- A drone's landing leg screws into the hull by hand. This part stays on the leg's top end and makes that joint.
- Leg: glass-epoxy tube, 10 mm outside, 7 mm inside, modulus about 40 GPa.
- Hull socket, measured from its mouth: 10.1 mm bore, 22 mm deep, then an M6 thread 11 mm long. The tube's end sits 17 mm inside the mouth.
- A hard landing puts 150 N upward on the foot, 178 mm to the side of the mouth.
- The leg must not shake loose in flight, and no tool may be needed.
- Rain and grit are normal.
- Yearly need: 400.

The landing bends the leg by 150 x 178 = 26.7 N m, and the worst place is the socket's mouth. The shank is therefore 22 mm long: it reaches 5 mm past the mouth and fills the tube where the edge presses on it.

There it takes up to a third of the bending, by stiffness: 9 N m / 31 mm³ = 290 MPa. That would yield 6061, so the stud is turned from 7075. The shank is 6.8 mm across, which leaves 0.1 mm for epoxy.

A 9.8 mm collar, 5 mm long, fills the space between the tube's end and the socket's floor. Its groove holds an 8.5 x 1 mm O-ring, whose drag in the bore keeps the leg from unscrewing. The M6 end is 10 mm long with a 2 mm relief at its root, so the collar seats fully. The shank is turned first, then the threaded end.

CAD program (FreeCAD, mm):

```python
"""Leg stud. z = 0 is the collar's face on the socket's floor, 22 mm inside the mouth; the thread points to +z, deeper into the hull."""

import FreeCAD as App
import Part
from FreeCAD import Vector

BOND = 0.1  # epoxy all round the shank, between it and the tube
LEG_D = 10
LEG_WALL = 1.5
STUD_SHANK, STUD_COLLAR, STUD_THREAD = 22, 5, 10  # the shank fills the tube where it bears on the socket's mouth
LEG_RING, LEG_GROOVE = (8.5, 1), (-3.4, -2)  # O-ring whose drag keeps the leg from shaking loose


def turned(profile):
    """A profile of (diameter, z) revolved about z."""
    points = [Vector(d / 2, 0, z) for d, z in profile]
    face = Part.Face(Part.makePolygon(points + points[:1]))
    return face.revolve(Vector(0, 0, 0), Vector(0, 0, 1), 360)


def stud_profile(length):
    """An M6 stud standing on z = 0, from its tip to its relief."""
    return [(4.4, length), (6, length - 0.8), (6, 2), (4.6, 2), (4.6, 0)]


STUD_SHANK_D = LEG_D - 2 * LEG_WALL - 2 * BOND
STUD_BACK = [(STUD_SHANK_D - 1, -STUD_COLLAR - STUD_SHANK), (STUD_SHANK_D, 0.5 - STUD_COLLAR - STUD_SHANK), (STUD_SHANK_D, -STUD_COLLAR)]

stud = turned([(0, STUD_THREAD), *stud_profile(STUD_THREAD), (LEG_D - 1.2, 0), (LEG_D - 0.2, -0.5), (LEG_D - 0.2, -STUD_COLLAR),
               *STUD_BACK[::-1], (0, -STUD_COLLAR - STUD_SHANK)])
groove = turned([(LEG_RING[0], z) for z in LEG_GROOVE] + [(LEG_D, z) for z in LEG_GROOVE[::-1]])

result = stud.cut(groove)
Part.show(result)
```
